Left half of a mapping drone's centre fuselage. It gives the outer shape and encloses a load-bearing inner frame. Datum: x from the plane of symmetry, y aft from the nose tip, z up from the belly, mm.
- Nose cap ahead of y 247, below a seam rising from z 97 there to z 110 at y 108. Tail joins at y 580.
- Payload bay fills y 268 to 490 below z 62.
- Frames 1.5 thick start at y 266.5 and 490; another ends at y 580. Their edges lie 5 inside the outer surface.
- Spar: 20 diameter at y 362, z 124. Wing root at x 80: chord line at z 120, y 293 to 508, 28 thick, leads at y 318 to 344 and 380 to 440, z 118 to 128.
- Top hatch: seat at z 148, y 318 to 564.
- Airspeed tube, 3.5 diameter, enters above the nose at z 159.
- Belly needs a distance sensor, 30 wide and 12 long, at y 257 and an air outlet near y 553, through which a finger lifts the tail's catch.
- Rain, 40 °C; 500 a year.

The frame takes wing and payload loads, so this half needs shape, low mass and accurate seats. I mould it in foam, parted on the plane of symmetry: spar hole, ducts and frame grooves then open toward the joint or along the pull.

The wall is 7 mm. The frames lie 5 mm inside the surface, so their edges sit in grooves 2 mm deep, which place the shell while the glue sets.

A fairing grows from the 28 mm thick wing root to about 32 mm where it meets the body, and makes the joint some 25 mm longer in chord. A small fin over the nose holds the airspeed tube in clean air; each half has half its groove. The edge above the nose cap ends blunt, because beads do not fill a feather edge.

The hatch opening is 72 mm wide over both halves and 210 mm long. It leaves 18 mm of seat at each end, with room for a magnet 10 mm across.

The part in CadQuery (millimetres):

```python
"""Fuselage left."""

import math
import cadquery as cq

ALL = (-1500, 1500)
SNUG = 0.1
FUSELAGE = [(0, 1, 54, 56, 55, 2, 2), (1, 5, 50, 60, 55, 2, 2), (5, 12, 43, 67, 55, 2, 2), (20, 23, 33, 80, 55, 2, 2.1), (60, 39, 21, 98, 55, 2.1, 2.2),
            (115, 52, 12, 117, 57, 2.1, 2.3), (180, 62, 6, 136, 60, 2.1, 2.5), (250, 69, 2, 153, 63, 2.1, 2.7), (330, 72, 0, 167, 67, 2.2, 2.8),
            (410, 72, 0, 173, 70, 2.2, 2.8), (500, 68, 3, 170, 75, 2.2, 2.7), (600, 59, 12, 160, 80, 2.2, 2.4), (720, 48, 26, 147, 84, 2.1, 2.2),
            (860, 37, 40, 133, 86, 2, 2), (1020, 28, 53, 120, 86, 2, 2), (1200, 23, 60, 110, 85, 2, 2), (1340, 20, 62, 103, 82, 2, 2),
            (1395, 14, 68, 95, 81, 2, 2), (1409, 7, 74, 88, 81, 2, 2), (1412, 1, 80, 82, 81, 2, 2)]
POD_WALL = 7
NOSE_SEAM, NOSE_BROW = [(108, 110), (165, 108), (247, 97)], (58, 137)  # y, z of the sloping seam over the grey nose; half axes of its round end, seen from above
NOSE_Y, COUPLE_Y = NOSE_SEAM[-1][0], 580
HATCH_Y, HATCH_Z = (318, 564), 148
OPENING_X = 36
OPENING_Y = (336, 546)
MAGNET_Y, MAGNET_D, MAGNET_T = (327, 555), (10, 6), 3  # for the hatch, whose magnets have the first diameter
BAY_Y, BAY_Z = (268, 490), 62
PITOT = [(0, 59, 159), (0, 138, 159), (0, 166, 119)]
PITOT_D = 3.5
RANGER = (0, 257, 2)
RANGER_Y, OUTLET_Y = (RANGER[1] - 6, RANGER[1] + 6), (COUPLE_Y - 42, COUPLE_Y - 12)  # openings in the belly
WING_Z = 120
CAMBER = 0.02
EDGE, FIN_EDGE = 3, 6  # trailing edges that bead foam can fill
ROOT_X = 80
FAIRING = [(40, 258, 556, 48), (52, 274, 536, 39), (62, 285, 520, 33), (70, 291, 511, 29), (ROOT_X, 293, 508, 28)]
PITOT_FIN = [(112, 119, 190, 17), (135, 123, 178, 14), (158, 116, 163, 13), (163, 117, 160, 11), (166, 123, 153, 7)]
PLATE = 1.5
SPAR_Y, SPAR_Z, SPAR_D = 362, 124, 20
FRONT_FRAME_Y, REAR_FRAME_Y, FRAME_INSET = BAY_Y[0] - PLATE, BAY_Y[1], 5
FRONT_DUCT, REAR_DUCT, DUCT_Z = (318, 344), (380, 440), (118, 128)


def span(half, mid=0):
    return mid - half, mid + half


def slab(x, y, z):
    (x0, x1), (y0, y1), (z0, z1) = sorted(x), sorted(y), sorted(z)
    return cq.Workplane("XY").box(x1 - x0, y1 - y0, z1 - z0, centered=False).translate((x0, y0, z0))


def magnet_seat(at, d):
    return cq.Workplane("XY", origin=at).circle((d + SNUG) / 2).extrude(MAGNET_T)


def row_at(rows, knots, s):
    """The row at s, on curves through the given rows that never overshoot them."""
    rates = [[(v - u) / (t1 - t0) for u, v in zip(a, b)] for a, b, t0, t1 in zip(rows, rows[1:], knots, knots[1:])]
    slopes = [rates[0], *([2 * p * q / (p + q) if p * q > 0 else 0 for p, q in zip(a, b)] for a, b in zip(rates, rates[1:])), rates[-1]]
    k = min(max(sum(t <= s for t in knots) - 1, 0), len(rows) - 2)
    h = knots[k + 1] - knots[k]
    t = (s - knots[k]) / h
    return [(1 + 2 * t) * (1 - t) ** 2 * a + t * (1 - t) ** 2 * h * p + t * t * (3 - 2 * t) * b + t * t * (t - 1) * h * q
            for a, b, p, q in zip(rows[k], rows[k + 1], slopes[k], slopes[k + 1])]


def station(rows, at):
    return row_at(rows, [r[0] for r in rows], at)


def faired(rows, count):
    """Rows that lie closer toward both ends, where the outline turns most."""
    knots = [0]
    for a, b in zip(rows, rows[1:]):
        knots.append(knots[-1] + math.hypot(b[0] - a[0], max(abs(v - u) for u, v in zip(a[1:4], b[1:4]))))
    return [row_at(rows, knots, knots[-1] * (1 - math.cos(math.pi * k / (count - 1))) / 2) for k in range(count)]


def ring(y, half, bottom, top, mid, above, below):
    """24 points round a section, from its widest line."""
    points = []
    for k in range(24):
        c, s = math.cos(k * math.pi / 12), math.sin(k * math.pi / 12)
        n, high = (above, top - mid) if s > 0 else (below, mid - bottom)
        r = (abs(c) ** n + abs(s) ** n) ** (-1 / n)
        points.append(cq.Vector(half * r * c, y, mid + high * r * s))
    return points


def inset(rows, wall):
    return [(y, half - wall, bottom + wall, top - wall, *rest) for y, half, bottom, top, *rest in rows]


def body(rows, count):
    rings = [ring(*r) for r in faired(rows, count)]
    wires = [cq.Wire.assembleEdges([cq.Edge.makeSpline(p[16:] + p[:16], periodic=True, parameters=list(range(25)))]) for p in rings]
    return cq.Workplane(obj=cq.Solid.makeLoft(wires))


def former(y, wall, thick):
    """The fuselage's section at y, less a wall, in arcs, extruded toward the tail."""
    p = ring(*inset([station(FUSELAGE, y)], wall)[0])
    outline = cq.Wire.assembleEdges([cq.Edge.makeThreePointArc(p[k], p[k + 1], p[(k + 2) % 24]) for k in range(0, 24, 2)])
    return cq.Workplane(obj=cq.Solid.extrudeLinear(outline, [], cq.Vector(0, thick, 0)))


def foil_height(s, chord, thick, camber, side, edge=EDGE):
    """NACA four-digit section with a blunt trailing edge."""
    half = 5 * thick * (0.2969 * s ** 0.5 - 0.126 * s - 0.3516 * s ** 2 + 0.2843 * s ** 3 - 0.1036 * s ** 4) + edge / 2 * s * s
    return camber * chord * (s * (0.8 - s) / 0.16 if s < 0.4 else (1 - s) * (s + 0.2) / 0.36) + side * half


def foil(at, nose, tail, thick, camber=CAMBER, z=0, upright=False):
    points = []
    for k in range(-12, 13):
        s = 1 - math.cos(k * math.pi / 24)
        y, h = nose + s * (tail - nose), foil_height(s, tail - nose, thick, camber, math.copysign(1, k), FIN_EDGE if upright else EDGE)
        points.append(cq.Vector(h, y, at) if upright else cq.Vector(at, y, z + h))
    return cq.Wire.assembleEdges([cq.Edge.makeSpline(points, parameters=list(range(25))), cq.Edge.makeLine(points[-1], points[0])])


def fin(rows, count):
    return cq.Workplane(obj=cq.Solid.makeLoft([foil(*r, camber=0, upright=True) for r in faired(rows, count)]))


def fuselage_outside():
    fairing = cq.Workplane(obj=cq.Solid.makeLoft([foil(*r, z=WING_Z) for r in FAIRING]))
    return (
        body(FUSELAGE, 48)
        .intersect(slab(ALL, (NOSE_SEAM[0][0] - 10, COUPLE_Y), ALL))
        .union(fairing)
        .union(fin(PITOT_FIN, 12))
    )


def brow():
    """What the white fuselage takes over the nose; its edge is blunt, so that the beads fill it."""
    above_seam = (
        cq.Workplane("YZ")
        .polyline([*NOSE_SEAM, (NOSE_Y, 200), (NOSE_SEAM[0][0], 200)])
        .close()
        .extrude(100, both=True)
    )
    return (
        cq.Workplane("XY", origin=(0, NOSE_Y, 0))
        .ellipse(*NOSE_BROW)
        .extrude(200)
        .union(slab(span(100), span(NOSE_Y - NOSE_SEAM[1][0], NOSE_Y), (0, 200)))
        .intersect(above_seam)
    )


def pitot_tube(d):
    path = cq.Wire.makePolygon([cq.Vector(*p) for p in PITOT]).fillet(10)
    return cq.Workplane("XZ", origin=PITOT[0]).circle(d / 2).sweep(cq.Workplane(obj=path))


def fuselage_rooms():
    rooms = (
        body(inset(FUSELAGE[3:-3], POD_WALL), 30)
        .cut(slab(ALL, (HATCH_Y[0] - 12, HATCH_Y[1] + 9), (HATCH_Z - 7, 200)))  # the hatch's seat
        .union(slab(span(OPENING_X), OPENING_Y, (HATCH_Z - 20, HATCH_Z)))
        .union(slab(span(100), HATCH_Y, (HATCH_Z, 200)))
        .union(slab(span(100), BAY_Y, (-10, BAY_Z)))
        .union(slab(span(100), (0, NOSE_Y), (-10, 125)).cut(brow()))
    )
    for y in (FRONT_FRAME_Y, REAR_FRAME_Y):
        rooms = rooms.union(former(y, FRAME_INSET, PLATE))
    rooms = rooms.union(former(COUPLE_Y, FRAME_INSET, 2 * PLATE).translate((0, -PLATE, 0)))
    rooms = rooms.union(cq.Workplane("YZ", origin=(0, SPAR_Y, SPAR_Z)).circle((SPAR_D + SNUG) / 2).extrude(100))
    for duct in (FRONT_DUCT, REAR_DUCT):
        rooms = rooms.union(slab((0, 100), duct, DUCT_Z))
    for y in MAGNET_Y:
        rooms = rooms.union(magnet_seat((0, y, HATCH_Z - MAGNET_T), MAGNET_D[0]))
    return (
        rooms.union(pitot_tube(PITOT_D + SNUG))
        .union(slab(span(15), RANGER_Y, (-10, 20)))
        .union(slab(span(14), OUTLET_Y, (-10, 30)))  # air outlet, and the way to the tail's catch
    )


def make_fuselage_left():
    return fuselage_outside().cut(fuselage_rooms()).intersect(slab((0, 100), ALL, ALL))


result = make_fuselage_left()
```
